- A rest that stores a small centrifuge rotor in a drawer 60 mm high, with its six buckets in place. Heights below are from the rotor's foot.
- The foot is flat and 40 mm across. In it is a conical hole, 20 mm at the mouth, 40 degrees included and 14 mm deep.
- Bucket pivots: 15.5 mm up, at 51.5 mm radius. A bucket is 19 mm across, reaches 57 mm past its pivot and has a 4 mm chamfer at the tip. Its mouth is 9.5 mm the other side.
- Buckets swing freely on their pivots. With the drawer open, each must draw out along its own axis. Its 24 mm collar then has to pass over a disc 38.5 mm across, whose top is 17.8 mm up.
- The bare rotor weighs 2.3 N and is 125 mm across.
- Wiped clean. 400 a year.

The seat's height settles everything else. At 16.5 mm the pivots are 32 mm above the drawer's floor and the buckets lean out 64 degrees from plumb, with their tips on the floor. A collar drawn along the bucket's true axis then clears the disc by 0.2 mm. Play can use that up, but with its tip off the floor the bucket can be swung a little steeper. At 15 mm the buckets would lie flatter and the collar would strike the disc. Buckets hung plumb would need 66.5 mm, more than the drawer has.

The top is a 40 mm flat for the rotor's foot. A peg 10 mm high follows the conical hole with 0.2 mm clear a side, so the rotor centres itself but rests on the flat; the peg's tip is chamfered to lead in.

From the seat the body slopes to a 102 mm base. The rotor is held only by its weight, so a press of 2.3 x 20 / 42.5 = 1.1 N at its edge tips it on the seat. For storage I accept that.

I turn it from acetal rod in one chucking, peg outward, so seat and peg run true to each other.

The part in build123d (millimetres):

```python
"""Stand. Origin: the middle of the underside."""

from math import radians, tan
from build123d import *

HUB_D = 40
CONE_D = 20
CONE_ANGLE = 20
STAND_D, STAND_RIM, STAND_CHAMFER = 102, 2.5, 1
STAND_H = 16.5  # at the lean that this gives, a collar passes over the rating disc
PEG_H, PEG_PLAY, PEG_LEAD = 10, 0.2, 1  # it follows the conical hole in the rotor's foot


def cone_r(height):
    """Radius of the rotor's conical hole, at this height above its foot."""
    return CONE_D / 2 - height * tan(radians(CONE_ANGLE))


top, peg_r = STAND_H + PEG_H, cone_r(PEG_H - PEG_LEAD) - PEG_PLAY
with BuildPart() as stand:
    with BuildSketch(Plane.XZ):
        Polygon((0, 0), (STAND_D / 2 - STAND_CHAMFER, 0), (STAND_D / 2, STAND_CHAMFER), (STAND_D / 2, STAND_RIM), (HUB_D / 2, STAND_H),
                (cone_r(0) - PEG_PLAY, STAND_H), (peg_r, top - PEG_LEAD), (peg_r - PEG_LEAD, top), (0, top), align=None)
    revolve()

result = stand.part
```
